This piece is the seat for a robot's lift-off fogging unit, and it holds the skirt around it. Datum: centre of the seat's upper face, front toward -y.

- The unit, 353 x 273 mm and 230 N full, rests on it with four 10 mm dowels on 280 x 190.
- Two plugs hang from the unit at (±45, 20) on cable loops.
- It draws air through slots 46 x 10 at (±106, ±121).
- An overflow pipe with a rubber tip, 16.4 mm across, ends 19 mm below the datum at (108, 16), in a 22 mm funnel hung there by two M3 screws, 40 apart along y.
- Supports with 5.5 mm holes meet the underside at (±151, ±50).
- The skirt takes four M3 screws at y = ±100, 16 below the datum. Its inner face is there about 204 from the centre line, leans in about 29 degrees and turns about 19 degrees toward the ends.

Fog and drips reach it. Yearly need: 1,000.

One laser-cut sheet of 3.04 mm S235 does both jobs. The seat is 350 x 270 mm, and four ears, 14 mm wide, are bent down from it to lie along the leaning skirt. Each ear is tapped M3 through its full thickness, so the skirt screws need no nuts behind a closed cover.

A window of 170 x 150 mm lets the plugs and their loops through. It leaves 60 mm strips in front and behind. Taken as a beam between the supports, they see 230 × 302 / 8 = 8,700 N·mm on a section modulus of 185 mm³, or 47 MPa.

The dowel holes are 11 mm, so the unit drops in by hand. The air slots repeat those of the unit. A 20 mm hole over the funnel passes the pipe and covers the funnel's edge. Press-in M5 studs go in at the supports, so only the nuts below have to be reached. Powder coating keeps off the drips.

CAD program (build123d, mm):

```python
"""Top plate. The origin is the centre of its underside, 3.04 below the brief's datum; the skirt's heights count from the ground, with the datum at 400."""

import functools
import math
from build123d import *

SHEET = 3.04
WALL = 3
DRAFT = 0.6
GROOVE_DEPTH = 2
GROOVE_RUN = 3.5
GROOVE_LIP_R = 12
LIGHT_H = 10
UPPER_LIGHT_Z = 335
MOUNT_Z, TOP_PLATE_SIZE, TOP_WINDOW = 400, (350, 270, 24), (170, 150, 20)
RISER_X = 169
RISER_SCREW_OFFSET = 18
RISER_SCREW_PITCH = 100
EAR_Y, EAR_Z, EAR_W, EAR_ROOT, EAR_TIP = 100, 384, 14, 40, 8
DOWEL_D = 10
DOWEL_PITCH = (280, 190)
SKIRT_BOTTOM, SKIRT_KNEE, SKIRT_TOP = 287, 344, 442
SKIRT_R, SKIRT_DRAFT = 259, 2.7  # the rim leans and the light ring lies on a step
SKIRT_CROWN = (364, 284, 22)
SKIRT_CORNER_BAND = 5
DIP_Z, DIP_W, DIP_R, SHOULDER_R, CROWN_R, KNEE_BLEND_R = 414, 268, 26, 8, 5, 10
SWITCH_PAD = (124, 56)
SWITCH_Z = 378
BODY_W = 350
MIST_BOARD_Y = 102
OSCILLATOR_X = 106
SINK_SIZE = (48, 18, 130)
SINK_Y = 6
SINK_VENT = (46, 10, 2)
DRAIN_AT = (108, 16)
FUNNEL_D = 22
FUNNEL_SCREW_PITCH = 40
CUT = Mode.SUBTRACT


def lean(height, angle=DRAFT):
    return height * math.tan(math.radians(angle))


def corners(pitch, centre=(0, 0)):
    return [(centre[0] + i * pitch[0] / 2, centre[1] + j * pitch[1] / 2) for i in (1, -1) for j in (1, -1)]


def pair(pitch, centre=(0, 0), along="x"):
    return [(centre[0] + i * pitch / 2 * (along == "x"), centre[1] + i * pitch / 2 * (along == "y")) for i in (1, -1)]


def grown(size, by):
    """A rounded rectangle (width, depth, radius), offset all round."""
    return size[0] + 2 * by, size[1] + 2 * by, max(size[2] + by, 0.5)


def outline(points, plane=Plane.XZ):
    """A closed sketch through points; a third number rounds that corner."""
    with BuildSketch(plane) as sketch:
        with BuildLine():
            Polyline([p[:2] for p in points], close=True)
        make_face()
        for p in points:
            if len(p) == 3:
                fillet(sketch.vertices().sort_by_distance((p[0], p[1], 0))[0], p[2])
    return sketch.sketch


def rounded(size, z=0, plane=Plane.XY):
    with BuildSketch(plane.offset(z)) as sketch:
        RectangleRounded(*size)
    return sketch.sketch


def obround(size, by=0, z=0, plane=Plane.XY):
    with BuildSketch(plane.offset(z)) as sketch:
        SlotOverall(max(size) + 2 * by, min(size) + 2 * by, rotation=90 * (size[1] > size[0]))
    return sketch.sketch


def spun(points, arc=360):
    """A half section (r, z) revolved about z; less than a full turn is centred on the front."""
    with BuildPart() as body:
        revolve(outline(points, Plane.XZ.rotated((0, 0, -90 - arc / 2))), Axis.Z, arc)
    return body.part


def put(shape, places, mode=Mode.ADD):
    with Locations(*places):
        add(shape, mode=mode)


def pierce(points, d):
    with Locations(*points):
        Circle(d / 2, mode=CUT)


def bent_section(line, t, plane=Plane.XZ):
    """The section of a strip bent along a middle line, with inside radii of one thickness."""
    points = [Vector(*p) for p in line]
    ways = [(b - a).normalized() for a, b in zip(points, points[1:])]
    sides = {1: [], -1: []}
    for p, a, b in zip(points, ways[:1] + ways, ways + ways[-1:]):
        mitre = Vector(-(a + b).Y, (a + b).X) / (1 + a.dot(b))
        for side, edge in sides.items():
            corner, turn = p + mitre * side * t / 2, side * a.cross(b).Z
            edge.append((corner.X, corner.Y) if abs(turn) < 1e-6 else (corner.X, corner.Y, t if turn > 0 else 2 * t))
    return outline(sides[1] + sides[-1][::-1], plane)


RISER_HEADS = corners((2 * (RISER_X - RISER_SCREW_OFFSET), RISER_SCREW_PITCH))
FUNNEL_SCREWS = pair(FUNNEL_SCREW_PITCH, DRAIN_AT, "y")
SINK_VENTS = corners((2 * OSCILLATOR_X, 2 * (MIST_BOARD_Y + SINK_Y + SINK_SIZE[1]) - SINK_VENT[1]))


@functools.cache
def ear_seats():
    """Where the top plate's four ears meet the inside of the skirt: (point, outward normal)."""
    room = skirt_body(WALL)
    return [room.find_intersection_points(Axis((0, y, EAR_Z), (x, 0, 0)))[-1] for x, y in corners((2, 2 * EAR_Y))]


def ear_line():
    """An ear's middle line, outward from the screw and up from the plate's underside."""
    normal = ear_seats()[0][1]
    across, up = math.hypot(normal.X, normal.Y), normal.Z
    depth = SHEET / 2 + 0.25  # the flat ear bears on the curved skin by its edges
    x, z = -across * depth, EAR_Z - MOUNT_Z + SHEET - up * depth
    knee = x - (SHEET / 2 - z) * up / across
    return [(knee - EAR_ROOT, SHEET / 2), (knee, SHEET / 2), (x + EAR_TIP * up, z - EAR_TIP * across)]


def ear_places():
    return [Pos(p.X, p.Y) * Rot(0, 0, math.degrees(math.atan2(n.Y, n.X))) for p, n in ear_seats()]


def top_plate_plan():
    with BuildSketch() as plan:
        RectangleRounded(*TOP_PLATE_SIZE)
        RectangleRounded(*TOP_WINDOW, mode=CUT)
        pierce(corners(DOWEL_PITCH), DOWEL_D + 1)
        pierce([DRAIN_AT], FUNNEL_D - 2)
        with Locations(*SINK_VENTS):
            RectangleRounded(*SINK_VENT, mode=CUT)
    return plan.sketch


def skirt_radius(z):
    """The rim's outside, below the step for the light ring."""
    return SKIRT_R - lean(z - SKIRT_BOTTOM, SKIRT_DRAFT)


KNEE_R = skirt_radius(SKIRT_KNEE) - GROOVE_DEPTH
REAR_SLOPE = math.degrees(math.atan2(SKIRT_TOP - SKIRT_KNEE, KNEE_R - SKIRT_CROWN[1] / 2))
SWITCH_FACE = Pos(0, KNEE_R - lean(SWITCH_Z - SKIRT_KNEE, 90 - REAR_SLOPE), SWITCH_Z) * Rot(-REAR_SLOPE, 0, 0) * Pos(0, 0, 2)


def knee_section(radius, z):
    """A circle in eight arcs: one for each side and each corner of the crown."""
    marks = [45 + 90 * k + side * SKIRT_CORNER_BAND / 2 for k in range(4) for side in (-1, 1)]
    with BuildSketch(Plane.XY.offset(z)) as sketch:
        with BuildLine():
            for start, end in zip(marks, marks[1:] + [marks[0] + 360]):
                CenterArc((0, 0), radius, start, end - start)
        make_face()
    return sketch.sketch


@functools.cache
def skirt_body(inset=0, bottom=SKIRT_BOTTOM):
    """The skirt as a solid: a round rim that flows into the atomizer's rectangle."""
    step, knee, top = UPPER_LIGHT_Z - LIGHT_H / 2 - lean(inset, 17), SKIRT_KNEE - lean(inset, 20), SKIRT_TOP - inset
    flank = DIP_W / 2 - lean(SKIRT_TOP - DIP_Z, 20) + lean(inset, 35)
    dip = [(flank, DIP_Z - inset, DIP_R + inset), (DIP_W / 2 + lean(inset, 35), top, SHOULDER_R - inset), (SKIRT_R, top), (SKIRT_R, top + 10)]
    with BuildPart() as body:
        loft([knee_section(skirt_radius(step) - GROOVE_DEPTH - inset, step), knee_section(KNEE_R - inset, knee),
              rounded((*grown(SKIRT_CROWN, -lean(inset, 34))[:2], SKIRT_CROWN[2] - inset / 2), top + 0.5)], ruled=True)
        extrude(outline(dip + [(-p[0], *p[1:]) for p in dip[::-1]]), SKIRT_R, both=True, mode=CUT)
        crown = Shell(body.faces().filter_by(lambda f: f.bounding_box().min.Z > MOUNT_Z))
        fillet(crown.edges().filter_by(lambda e: abs((e % 0.5).X) > 0.01 or abs(e.center().X) > BODY_W / 2), CROWN_R - inset)
        fillet(body.edges().filter_by(lambda e: abs(e.center().Z - knee) < 0.01), KNEE_BLEND_R - inset)
        add(spun([(0, bottom), (skirt_radius(bottom) - inset, bottom), (skirt_radius(step - GROOVE_RUN) - inset, step - GROOVE_RUN, GROOVE_LIP_R - inset),
                  (skirt_radius(step) - GROOVE_DEPTH - inset, step), (0, step)]))
        with BuildPart():
            loft([obround(SWITCH_PAD, by - inset / 3, z - inset, Plane(SWITCH_FACE)) for by, z in ((0, 0), (15, -10))], ruled=True)
            fillet(faces().sort_by_distance(SWITCH_FACE.position)[0].edges(), KNEE_BLEND_R - inset)
    return body.part


with BuildPart() as ear:
    extrude(bent_section(ear_line(), SHEET), EAR_W / 2, both=True)
with BuildPart() as plate:
    extrude(top_plate_plan(), SHEET)
    put(ear.part, ear_places())
    with Locations(*RISER_HEADS):
        Hole(2.5)
    with Locations(*FUNNEL_SCREWS):
        Hole(1.5)
    with Locations(*[Plane(p - Vector(0, 0, MOUNT_Z - SHEET), z_dir=n) for p, n in ear_seats()]):
        Cylinder(1.5, 3 * SHEET, mode=CUT)

result = plate.part
```
